- At a robot's elbow, a lock nut sets the play of two taper roller bearings. This part passes the nut's thrust to the nearer inner ring and supports the shaft in the fork.
- Datum: the joint's middle plane; all distances run toward the nut.
- Inner ring: 80 mm bore, back face at 69 mm.
- A rotary seal for a 100 mm running surface sits from 70 to 82 mm and swings with the upper arm.
- Fork ear: 100 mm bore from 88 to 130 mm. The part goes in through it.
- Shaft: 80 mm up to 118 mm, then threaded M65 x 2.
- Nut: 85 mm outside, pressing face at 128 mm.
- Radial load in the ear: up to 30 kN.
- The nut must never tighten against the shaft's own step.
- 400 a year.

Three surfaces do the work: an end face for the bearing, a collar for the nut, and an outside that fits the ear and carries the seal. One plain sleeve has them all.

It is turned from C45 hollow bar, 59 mm long, from the bearing at 69 mm to the nut at 128 mm. The outside is 99.96 mm over its full length. It slides through the ear by hand, and the same surface carries the seal's lip. Turning marks would wear the lip and let grease past, so its track, from 70 to 82 mm, is plunge-ground to Ra 0.2 to 0.8 within that size. In the ear, 30 kN over 100 x 40 mm is 7.5 MPa, which is light for steel.

The bore is 80.04 mm, close on the shaft. At the nut's end it narrows to 66 mm over 8 mm, forming a collar for the 85 mm nut. The collar ends at 120 mm and the shaft's step at 118 mm. These 2 mm let the nut load the bearing without reaching the step.

The sleeve is blackened, which leaves its fits alone.

CAD program (OpenSCAD, mm):

```openscad
// Elbow sleeve. z = 0 is the joint's middle plane and the nut lies toward -z, so the brief's 69 mm is z = -69.

$fn = 192;

FIT = 0.04;
LEAD = 0.8;

// 32016
EYE_BORE = 80;
EYE_LAND = 100;
EYE_SEAL = 12;
EYE_WIDTH = 164;
EYE_CONE = EYE_WIDTH / 2 - EYE_SEAL - 1;  // From the eye's middle to the back of each inner ring.

ELBOW_FORK = 130;
NUT_THREAD = 65;
NUT_FACE = 2 - ELBOW_FORK;
NUT_SHOULDER = NUT_FACE + 10;

outside_r = (EYE_LAND - FIT) / 2;
nut_r = (NUT_THREAD + 1) / 2;
bore_r = (EYE_BORE + FIT) / 2;
step_z = NUT_SHOULDER - 2;
end_z = -EYE_CONE;

// (radius, z) along turned steps, with a lead-in on every outer corner.
module half_section() {
    polygon([
        // outside
        [outside_r - LEAD, NUT_FACE],
        [outside_r, NUT_FACE + LEAD],
        [outside_r, end_z - LEAD],
        [outside_r - LEAD, end_z],
        // inside
        [bore_r + LEAD, end_z],
        [bore_r, end_z - LEAD],
        [bore_r, step_z],
        [nut_r + LEAD, step_z],
        [nut_r, step_z - LEAD],
        [nut_r, NUT_FACE + LEAD],
        [nut_r + LEAD, NUT_FACE]
    ]);
}

rotate_extrude() half_section();
```
